We need the floor of a dry electrics box that rides on an underwater robot. Outside is 30 m of pool water (0.3 MPa), inside one atmosphere.

From the box's centre, X along its length, in mm:
- The removable cover comes down on the floor with a flat steel rim, 388 × 318 outside, window 344 × 274. The rim has M5 clearance holes at y ±152, every 46.75 from x −187 to 187, and at x ±187, y −80, −20, 40 and 100.
- Two feet of 304 tube, 30 wide, carry it from below at x ±150, y −85 to 115.
- Six cable connectors, M16×1.5, enter from below at y −125, every 50 from x −110 to 140. A leak probe with the same thread sits at (−145, −112).
- Two electrical units stand inside, on M4 screws at x ±105, y −30 and 70.

Two a year.

The floor must carry 0.3 MPa and seal against a rim that is opened for service. It is 304 plate, 12 mm thick, laser-cut and welded to the feet of the same steel. Taken as simply supported over the 274 mm span, it bends to about 0.40 × 0.3 × 274² / 12² = 63 MPa at the middle.

Welding warps plate, so the sealing margin is milled afterwards, 2 mm deep. This leaves a raised middle of 341 × 271 mm that enters the rim's window with 1.5 mm a side and guides the cover on; the screws, with 0.25 mm a side in the rim's 5.5 mm holes, locate it. A groove 4 mm wide and 2.3 mm deep takes a 3 mm O-ring, squeezed by 23%, while the faces meet metal to metal. It runs inside the 26 screws, so their threads can't leak into the box, and its corners have a 12 mm radius for the cord.

The M4 threads are blind: their core holes stop 2.7 mm above the wet side.

CAD program (FreeCAD, mm):

```python
"""Top box base."""

import FreeCAD as App
import Part
from FreeCAD import Vector

CORD_GROOVE = 4
CORD_DEPTH = 2.3
CORD_BEND = 12
FACING = 2
BOX_L = 360
BOX_W = 290
BOX_END = 8
BOX_LIP = 14
BOX_BASE = 12
BOX_WINDOW, BOX_SEAL = (BOX_L - 2 * BOX_END, BOX_W - 2 * BOX_END), (BOX_L - 4, BOX_W - 4)
BOX_SCREWS = [(k * (BOX_L / 2 + 7) / 4, s * (BOX_W / 2 + 7)) for k in range(-4, 5) for s in (-1, 1)] + [(s * (BOX_L / 2 + 7), y) for s in (-1, 1) for y in (-80, -20, 40, 100)]
BOX_GLANDS = [(x, -125) for x in (-110, -60, -10, 40, 90, 140)]
BOX_UNITS, UNIT_EARS, BOX_PROBE = (-30, 70), 105, (-145, -112)
PITCH = {3: 0.5, 4: 0.7, 5: 0.8, 6: 1, 8: 1.25, 10: 1.5, 12: 1.75, 16: 2, 20: 2.5}


def block(length, width, height, z):
    """A box centred on the Z axis, its bottom at z."""
    return Part.makeBox(length, width, height, Vector(-length / 2, -width / 2, z))


def rounded_block(length, width, height, radius, z):
    """The same with rounded upright edges."""
    box = block(length, width, height, z)
    upright = [e for e in box.Edges if e.BoundBox.ZLength > height / 2]
    return box.makeFillet(radius, upright)


def drill(shape, level, points, d, depth):
    """Holes from level down."""
    return shape.cut([Part.makeCylinder(d / 2, depth, Vector(x, y, level - depth)) for x, y in points])


def tap(shape, level, points, m, depth):
    """A blind thread, its core hole three pitches deeper."""
    pitch = PITCH[m]
    shape = drill(shape, level, points, m, depth)
    return drill(shape, level, points, round(m - pitch + 0.01, 1), depth + 3 * pitch)


def cord_groove(shape, size, z):
    """For an O-ring that is laid round a rectangle."""
    outer, inner = [
        rounded_block(size[0] + wider, size[1] + wider, CORD_DEPTH, CORD_BEND + wider / 2, z - CORD_DEPTH)
        for wider in (CORD_GROOVE, -CORD_GROOVE)
    ]
    return shape.cut(outer.cut(inner))


def sealing_face(shape, window, seal, z):
    """A plate's margin, milled and grooved; the middle that is left enters the rim's window."""
    margin = block(2 * window[0], 2 * window[1], FACING, z - FACING)
    middle = rounded_block(window[0] - 3, window[1] - 3, FACING, 8, z - FACING)
    shape = shape.cut(margin.cut(middle))
    return cord_groove(shape, seal, z - FACING)


base = rounded_block(BOX_L + 2 * BOX_LIP, BOX_W + 2 * BOX_LIP, BOX_BASE, 6, 0)
base = sealing_face(base, BOX_WINDOW, BOX_SEAL, BOX_BASE)
base = drill(base, BOX_BASE, BOX_SCREWS, 5, BOX_BASE)
base = drill(base, BOX_BASE, [*BOX_GLANDS, BOX_PROBE], 16, BOX_BASE)
base = tap(base, BOX_BASE, [(s * UNIT_EARS, y) for s in (-1, 1) for y in BOX_UNITS], 4, 7.2)

result = base
Part.show(result)
```
